- A toy's moving rods swing its head and its tail, each through one of these levers on an upright drum.
- Datum: the drum's axis, at mid-height of the lever.
- The drum, part of the neck's spindle or the tail's yoke, is acetal and 14 mm in diameter, with flanges that leave at least 5.2 mm of height. Two V grooves, 0.45 mm deep with 30-degree flanks, lie 100 degrees each way from the lever's arm.
- The rod has a slot 4.8 mm wide, 20.5 mm from the axis. The tail's slot is upright, the head's slants 42 degrees from level. The rod moves back and forth and also tilts slightly.
- The drive needs about 10 mN m. If a child forces head or tail, the lever must slip at about 90 mN m without damage, and find its place again by itself. Head and tail each meet a stop a few degrees past the drive's swing.
- It goes on from the side, without tools or screws.
- 200,000 a year.

Fitting from the side and slipping under force both call for a springy open ring. It reaches 125 degrees each way from the arm. Its opening is then about 12 mm wide between the rounded ends, and must spread by some 2 mm to pass the 14 mm drum. Acetal springs back from that, slides well enough on the drum, which is acetal too, for the few times that it slips, and is injection moulded in one piece with the arm.

The ring is 5 mm high and 1.4 mm thick, with 0.1 mm of clearance all round, so only its two ridges hold it. They sit past the drum's middle, which draws the ring on instead of pushing it off. Their 30-degree flanks let them ride out when forced, and drop in again when a stop holds head or tail and the drive brings the lever back.

A 4.6 mm ball fits the slot and allows the rod to tilt. At 90 mN m it sees 90 / 20.5 = 4.4 N in the tail's upright slot. The head's slanted slot also pushes it up or down, with 4.4 / sin 42° = 6.6 N in all. That is about 11.5 MPa at the arm's root, where it is some 4 mm thick, and still little for acetal.

The model, in FreeCAD:

```python
"""Swing lever. Its open ring snaps on the neck's spindle or the tail's yoke. Forced by hand, its ridges ride out of their grooves; the drive clicks them in again at the stop."""

import math
import FreeCAD as App
import Part
from FreeCAD import Vector

BALL_D = 4.6
BALL_NECK = 3.2
RUN = 0.2  # running clearance on a diameter
SPINDLE_D = 14
ARM, RING_T, RING_H, RING_WRAP = 20.5, 1.4, 5, 125  # the swing levers of neck and tail; the ring reaches so far each way from the arm
DETENT, DETENT_WAY, DETENT_RAMP = 0.45, 100, 30  # its ridges lie past the middle, and draw it on; on flanks that flat they slip dry, at about 0.09 N m


def sin(degrees):
    return math.sin(math.radians(degrees))


def cos(degrees):
    return math.cos(math.radians(degrees))


def tan(degrees):
    return math.tan(math.radians(degrees))


def step(point, way, length):
    return point + Vector(length * cos(way), length * sin(way), 0)


def ball_arm(start, way, root_d):
    """A tapered arm from a hub to the ball at ARM from its axis."""
    arm = Part.makeCone(root_d / 2, BALL_NECK / 2, ARM - start, way * start, way)
    return arm.fuse(Part.makeSphere(BALL_D / 2, way * ARM, way))


def detents(a, b):
    """Two V grooves along a drum, or the ridges that lie in them, from height a to b. The lever's arm points along +y."""
    tip, half = SPINDLE_D / 2 - DETENT, 1.2 / tan(DETENT_RAMP)
    corners = [Vector(tip, 0, a), Vector(tip + 1.2, -half, a), Vector(tip + 1.2, half, a)]
    ridge = Part.Face(Part.makePolygon(corners + corners[:1])).extrude(Vector(0, 0, b - a))
    return [ridge.rotated(Vector(0, 0, 0), Vector(0, 0, 1), 90 + side * DETENT_WAY) for side in (1, -1)]


Y = Vector(0, 1, 0)
Z = Vector(0, 0, 1)

inside = SPINDLE_D / 2 + RUN / 2
outside = inside + RING_T
base = Vector(0, 0, -RING_H / 2)
first, last = 90 - RING_WRAP, 90 + RING_WRAP

ring = Part.Wire([
    Part.makeCircle(outside, base, Z, first, last),
    Part.makeLine(step(base, last, outside), step(base, last, inside)),
    Part.makeCircle(inside, base, Z, first, last),
    Part.makeLine(step(base, first, inside), step(base, first, outside)),
])
lever = Part.Face(ring).extrude(Vector(0, 0, RING_H))
# the four upright edges at the ring's ends
lever = lever.makeFillet(0.5, [e for e in lever.Edges if abs(e.BoundBox.ZLength - RING_H) < 0.01])
lever = lever.multiFuse([*detents(-RING_H / 2, RING_H / 2), ball_arm(inside + 0.4, Y, 4.2)]).removeSplitter()

result = lever
Part.show(result)
```
